A link pushes the thumb of a prosthetic hand shut. This pin joins the link to the thumb's tail, and must come out for service.

Positions along the pin, from the hand's middle plane:

- The thumb's tail runs from −1.3 to 10 mm, with a 4 mm hole. At the 10 mm end it has a recess 8.2 mm across and 0.7 mm deep.
- The link runs from −4.6 to −1.6 mm, with a 4.05 mm eye.
- A gear wheel sweeps past at 10.7 mm, so nothing may stand above 10.2 mm.
- At the other end, stay short of −8 mm.
- Push in the link: up to 410 N when the hand is forced open. The joint swings by some 50° at every grip.
- Sweat may get in under the glove.

Yearly need: 200.

The link hangs on one side of the thumb, so the pin works as a short cantilever: 410 N × 1.8 mm from the thumb's face to the link's middle, on a 3.98 mm pin, is about 120 MPa. Stainless 303 carries that and turns well, but its sulphur lets sweat pit it. So the pin is made of 316, which resists sweat better and carries the load too. It is slower to turn, which matters little at 200 a year, and the whole shape comes off the lathe.

The wheel passes close by, so that end gets a thin head, 8 mm across and 0.4 mm high, which lies in the thumb's recess, 0.3 mm below the face, when the pin is pushed home. The other end takes an E-clip, in a groove 3.2 mm across and 0.65 mm wide just beyond the link. The groove weakens only the end past the load. The clip comes off sideways, and the pin then slides out.

The head is lower than the recess is deep because the pin has end play. From under the head to the groove's far wall is 14.7 mm; thumb, link and a 0.6 mm clip fill 10.6 + 3 + 0.6 = 14.2 mm. The pin can slide by the other 0.5 mm, which lifts the top of the head from 9.7 to 10.2 mm, the limit under the wheel. A head 0.7 mm high, flush with the thumb, would rise to 10.5 mm, 0.3 mm over it.

With 0.02 mm of clearance in the thumb and 0.07 in the link, it goes in by hand. The tip is chamfered and ends at −6.6 mm.

CAD program (build123d, mm):

```python
"""Link pin."""

from build123d import *

LINK_PIN_D = 4
LINK_AT = -4.6
LINK_HEAD = (8, 0.4)
LINK_RECESS = 0.7  # depth of the thumb's recess; the head is lower, as the pin can slide by 0.5
THUMB_W = 20


def half_section(*corners):
    """The section of a turned piece, from (diameter, z) or (diameter, z, chamfer)."""
    spots, points = [Vector(c[0] / 2, 0, c[1]) for c in corners], []
    for k, (corner, spot) in enumerate(zip(corners, spots)):
        ends = (spots[k - 1], spots[(k + 1) % len(spots)])
        points += [spot + (end - spot).normalized() * corner[2] for end in ends] if len(corner) > 2 else [spot]
    return Face(Wire.make_polygon(points))


LINK_CLIP_AT = LINK_AT - 0.8

d, head = LINK_PIN_D - 0.02, THUMB_W / 2 - LINK_RECESS
with BuildPart() as pin:
    revolve(half_section((0, LINK_CLIP_AT - 1.2), (d, LINK_CLIP_AT - 1.2, 0.3), (d, LINK_CLIP_AT), (3.2, LINK_CLIP_AT), (3.2, LINK_CLIP_AT + 0.65), (d, LINK_CLIP_AT + 0.65), (d, head),
                         (LINK_HEAD[0], head), (LINK_HEAD[0], head + LINK_HEAD[1], 0.2), (0, head + LINK_HEAD[1])), Axis.Z)

result = pin.part
```
